This housing holds a rope drum in front of a gearmotor, and the sprung ends of its two sheaths. Along the shaft from the motor's face: a 2 mm plate, with screws 14.8 mm either side of the axis; motor screw heads, within 21.5 mm diameter, to 4.5 mm; two 10 × 15 × 4 bearings, starting at 10 and 24 mm; the drum from 15 to 23 mm. The ropes leave sideways, 3.6 mm either side of the axis, at 16.5 and 21.5 mm, each pulling up to 108 N. Each sheath ends in a slider 6.1 mm in diameter; with its 6 mm spring it takes 25 mm of length, and it moves 10 mm out and 2 mm in, where its 3.4 mm nose must stop. A pin must hold both sliders in while the ropes are knotted. A cap 1.5 mm thick stops the sliders on their way out; its two 2.2 mm tapping screws sit at 14.5 mm, 5 mm from the axis on the side away from the floor, and at 23.5 mm, 5.5 mm from it toward the floor. An M3 set screw holds the drum on the motor's shaft at 7.4 mm, and is reached from the side away from the floor. The mounting floor lies 12 mm from the axis. Two 2.9 mm tapping screws come up through it: at 19 mm, 10 mm from the axis on the side away from the sheaths, and at 23 mm, 25 mm from it toward them. Sixty a year.

A rope's pull on the drum and its sheath's push are equal and opposite. One piece that holds both bearings and both sheath ends closes that force inside itself, and the floor screws only locate it.

Sintered PA12 gives the crossing bores without tooling. Its surface is too rough to align bearings, so their common bore is milled to 15.1 mm and they are bonded in. It is open to the motor's side, so that drum and bearings slide in together against a lip at the far end. With the rope at 16.5 mm, the nearer bearing takes 108 × 9.5 / 14 = 73 N.

The two barrels are 6.5 mm in diameter and 35 mm deep: 25 for slider and spring, and 10 for outward travel. At full pull the nose bears on 6.5 mm² of the barrel's floor, at 17 MPa.

A window beside the drum lets the ropes be wound on. One 1.7 mm hole crosses both barrels behind the sliders and takes the holding pin.

CAD program (OpenSCAD, mm):

```openscad
// Drive block.
// Bearings of the rope drum, and two barrels for the springs that tension the ropes.
// z runs along the shaft from the motor's face, and y toward the mounting floor.

$fn = 96;
eps = 0.01;

BOND = 0.05;  // glue line round a bearing
MOTOR_PCD = 17;
MOTOR_PLATE = [37, 23, 2];
MOTOR_PLATE_SCREW = 14.8;
DRUM_R = 3.6;
DRUM_Z = [15, 23];
IN_BEARING = [10, 11.6, 15, 4];
IN_BEARING_Z = [10, 24];
SET_SCREW_Z = 7.4;
DRIVE_BLOCK_H = 24;
DRIVE_BLOCK_END = 29.5;
BARREL_X = [-45, -10];
BARREL_Z = [11.5, 26.5];
BARREL_BORE = 6.5;
DRIVE_ROPES = [[DRUM_R, 16.5], [-DRUM_R, 21.5]];
DRIVE_FEET = [[10, 19], [-25, 23]];
SPRING_TRAVEL = [-10, 2];  // the long way out takes up the slack rope and its bedding-in
RIGGING_HOLE_D = 1.7;  // a 1.5 pin holds both sliders in while the ropes are knotted
SHEATH_SLIDER_X = BARREL_X[0] - SPRING_TRAVEL[0];
STOP_CAP_SCREWS = [[-5, 14.5], [5.5, 23.5]];

face = MOTOR_PLATE[2];
half = DRIVE_BLOCK_H / 2;

function about(width, middle = 0) = [middle - width / 2, middle + width / 2];

// A box between two limits on each axis.
module block(x, y, z) {
    translate([x[0], y[0], z[0]])
        cube([x[1] - x[0], y[1] - y[0], z[1] - z[0]]);
}

// A cylinder between two limits on an axis; at is its place on the other two.
module rod(d, span, at = [0, 0], axis = "z") {
    place = axis == "x" ? [span[0], at[0], at[1]]
          : axis == "y" ? [at[0], span[0], at[1]]
          : [at[0], at[1], span[0]];
    turn = axis == "x" ? [0, 90, 0]
         : axis == "y" ? [-90, 0, 0]
         : [0, 0, 0];
    translate(place)
        rotate(turn)
            cylinder(d = d, h = span[1] - span[0]);
}

module drive_block() {
    difference() {
        union() {
            block(about(DRIVE_BLOCK_H + 3), [-half, half], [face, DRIVE_BLOCK_END]);
            block(about(MOTOR_PLATE[0]), about(8), [face, IN_BEARING_Z[0]]);
            block([BARREL_X[0], 0], [-8.5, half], BARREL_Z);
        }
        rod(MOTOR_PCD + 5, [face - eps, face + 3.2]);  // room of the motor's screws
        rod(IN_BEARING[2] + 2 * BOND, [face - eps, IN_BEARING_Z[0 + 0] + IN_BEARING[3] + IN_BEARING_Z[1] - IN_BEARING_Z[0]]);
        rod(12.6, [face - eps, DRIVE_BLOCK_END + eps]);
        block(about(12), [-half - eps, 0], DRUM_Z);  // the ropes are wound on through this window
        rod(4, [-half - eps, 0], [0, SET_SCREW_Z], "y");
        for (at = DRIVE_ROPES) {
            rod(BARREL_BORE, [BARREL_X[0] - eps, BARREL_X[1]], at, "x");
            rod(1.8, [BARREL_X[0] - eps, 0], at, "x");
        }
        rod(RIGGING_HOLE_D, [-half - eps, half + eps], [SHEATH_SLIDER_X, (BARREL_Z[0] + BARREL_Z[1]) / 2], "y");
        for (at = STOP_CAP_SCREWS)
            rod(1.7, [BARREL_X[0] - eps, BARREL_X[0] + 7], at, "x");
        for (x = about(2 * MOTOR_PLATE_SCREW))
            rod(1.7, [face - eps, IN_BEARING_Z[0] + eps], [x, 0]);
        for (at = DRIVE_FEET)
            rod(2.25, [half - 8, half + eps], at, "y");
    }
}

drive_block();
```
